Flux in a valve solenoid has to cross from the rear end of its steel housing to an 18.9 mm pressure tube, in which a 14.8 mm armature slides. The part that bridges them also closes the potted coil room and centres the rear cap. Taking the housing's rear face as datum, the housing has a 32 mm seat 3 mm deep, with a 31 mm bore below it, and the cap lies on that face with a round mouth that narrows from 31 mm there to 30.3 mm at 2 mm beyond; production is 20,000 valves a year.

The ring is a magnetic bridge, so what counts is steel area and small gaps. It is turned from 11SMnPb30 bar, which is magnetic and cuts freely, and zinc plated.

Its rim is 31.95 mm across and 3 mm thick, so it fills the housing's seat flush, with 0.025 mm a side. At the tube the circumference is smaller, and 3 mm of length would give only π × 19 × 3 = 179 mm², little more than the slotted armature's 160 mm². A 30 mm hub lengthens the bore to 5 mm and raises this to 298 mm², about the same as at the rim. The 19 mm bore leaves 0.05 mm a side round the tube.

The hub also does the centring: it stands 2 mm into the cap's mouth, with about 0.13 mm a side at its tip. The cap's face overlaps the rim by 0.5 mm all round, so the ring cannot come out once the cap is on.

The model, in OpenSCAD:

```openscad
// Yoke ring. z = 0 is its inner face, on the floor of the seat, 3 mm below the housing's rear face; z points out toward the cap.

$fn = 96;

// closes the coil room; its hub centres the rear cap
yoke_seat_d = 32;
yoke_t = 3;
yoke_hub_d = 30;
yoke_l = 5;
yoke_d = yoke_seat_d - 0.05;
tube_hole = 19;
yoke_hub = [[yoke_hub_d / 2, yoke_l], [yoke_hub_d / 2, yoke_t], [yoke_d / 2, yoke_t]];

rotate_extrude()
    polygon(concat(
        [[tube_hole / 2, 0], [tube_hole / 2, yoke_l]],
        yoke_hub,
        [[yoke_d / 2, 0]]
    ));
```
